- Sets one end of a front derailleur's travel. Two are used in each product, side by side, so 100,000 a year.
- Screws down into an M4 thread in an aluminium body. The body's top face is about 14.5 mm above the point where the tip must stand, and the mechanic needs about 2 mm of further adjustment inward.
- The tip meets a hardened steel link, 3 mm thick, with a rounded shoulder that slides a little as it arrives.
- Load: up to 760 N along the screw, when the rider pulls hard on the lever.
- A nylon plug in the body presses on the thread to stop it turning.
- The two screws' axes are 11 mm apart. They are turned from above with a flat screwdriver.
- Exposed to rain and salt.

The length follows from the body: 14.5 mm to reach the stop, 2 mm to adjust and 1.5 mm of plain shank make 18 mm under the head.

The tip is flat, with a 0.4 mm chamfer. That leaves 3.2 mm, just more than the link's 3 mm, so the whole shoulder bears. At 760 N the thread's stress area of 8.8 mm² carries about 87 MPa, which is little. It is the contact at the tip that asks for hardened steel.

At this number it is cold headed from 23MnB4, slotted, thread rolled, hardened and chromed. The head is 5.5 mm across and 2.8 mm high, which leaves 5.5 mm between the two heads. Its slot is 1 mm wide and 1.3 mm deep. The thread stops 1.5 mm short of the head, as rolling needs.

The part in CadQuery (millimetres):

```python
"""Limit screw."""

import cadquery as cq

M4 = 4
HEAD_R = 0.5
SCREW_L, SCREW_HEAD, SCREW_SLOT = 18, (5.5, 2.8), (1, 1.3)  # limit screws

screw = (
    cq.Workplane("XY")
    .circle(M4 / 2)
    .extrude(-SCREW_L)
    .faces("<Z")
    .edges()
    .chamfer(0.4)
    .faces(">Z")
    .workplane()
    .circle(SCREW_HEAD[0] / 2)
    .extrude(SCREW_HEAD[1])
    .faces(">Z")
    .edges()
    .fillet(HEAD_R)
    .faces(">Z")
    .workplane()
    .rect(2 * SCREW_HEAD[0], SCREW_SLOT[0])
    .cutBlind(-SCREW_SLOT[1])
)

result = screw
```
